Three generator leads pass through a slot in a steel hub on their way into a hollow shaft. The slot's edges are sharp, and the leads are drawn over them during assembly and shaken in service for years. We want something in the slot that protects them.

The slot cuts through one side of the hub's sleeve, which is 30 mm inside and 41 mm outside. It is 13 mm wide and 13.7 mm deep, with a flat floor square to the axis and an open top. The leads are 2.6 mm thick over their PTFE jackets, and their middles run 4 mm above the floor. The 30 mm shaft slides through the sleeve after your part is in place, so nothing may stand into the bore. Outside the sleeve there is free room to 27 mm from the axis.

Hub and leads both stand still, in a dry, closed housing. Plan for 3,000 a year.

PTFE creeps where it is pressed on an edge, so the leads need a smooth bed. A channel of polyester film gives them one: it is tough, insulates, and takes only 0.35 mm on each side. It is cut flat on a steel-rule die and folded hot over a form, which needs no mould.

The channel is 13 mm wide outside, to fit the slot, and 12.3 mm inside, where three leads side by side take 7.8 mm. Its walls are 9.3 mm high and end 4 mm above the leads. The folds have a 0.7 mm radius inside.

Along its middle it is 5.5 mm long and lies from 15.2 to 20.7 mm from the axis, glued into the slot before the shaft goes through. The inner end so stays 0.2 mm clear of the shaft. The outer end passes the sleeve: the round sleeve falls back to 19.4 mm at the slot's sides, so the walls stand 1.3 mm beyond the steel edges there.

The inner end follows the round bore, which falls back to 13.5 mm from the axis at the slot's sides. A square end would leave up to 1.7 mm of sharp steel bare there, and leads drawn down into the shaft could rub on it. So the die cuts the floor's inner end to an arc of 15.2 mm radius round the axis, and the walls start 14 mm from the axis, which makes them 6.7 mm long.

Along the floor 0.2 mm of steel stays bare, 0.35 mm below the film's face. Leads drawn taut to the shaft's bore slope down at about 45°, so they fall only 0.2 mm over it and pass clear. At the walls 0.5 mm stays bare, but there the leads turn away toward the middle.

CAD program (build123d, mm):

```python
"""Lead liner. A channel along X; x = 0, the middle of its inner end, is 15.2 mm from the hub's axis; its underside is on z = 0, the slot's floor."""

from build123d import *

STATOR_T = 9.3
LINER_X = 15.2  # from the hub's axis; also the radius of the floor's inner end
LINER_L = 5.5
WALL_L = 6.7  # the walls reach further in, since the round bore falls back beside them
LINER_T = 0.35
LINER_BEND = 0.7
WINDOW_W = 13

with BuildPart() as liner:
    with BuildSketch(Plane.YZ.offset(LINER_L - WALL_L)) as channel:
        Rectangle(WINDOW_W, STATOR_T, align=(Align.CENTER, Align.MIN))
        fillet(channel.vertices().group_by(Axis.Y)[0], LINER_BEND + LINER_T)
        with Locations((0, LINER_T)):
            RectangleRounded(WINDOW_W - 2 * LINER_T, 2 * STATOR_T, LINER_BEND, align=(Align.CENTER, Align.MIN), mode=Mode.SUBTRACT)
    extrude(amount=WALL_L)
    with Locations((-LINER_X, 0, 0)):
        Cylinder(LINER_X, 3 * STATOR_T, mode=Mode.SUBTRACT)

result = liner.part
```
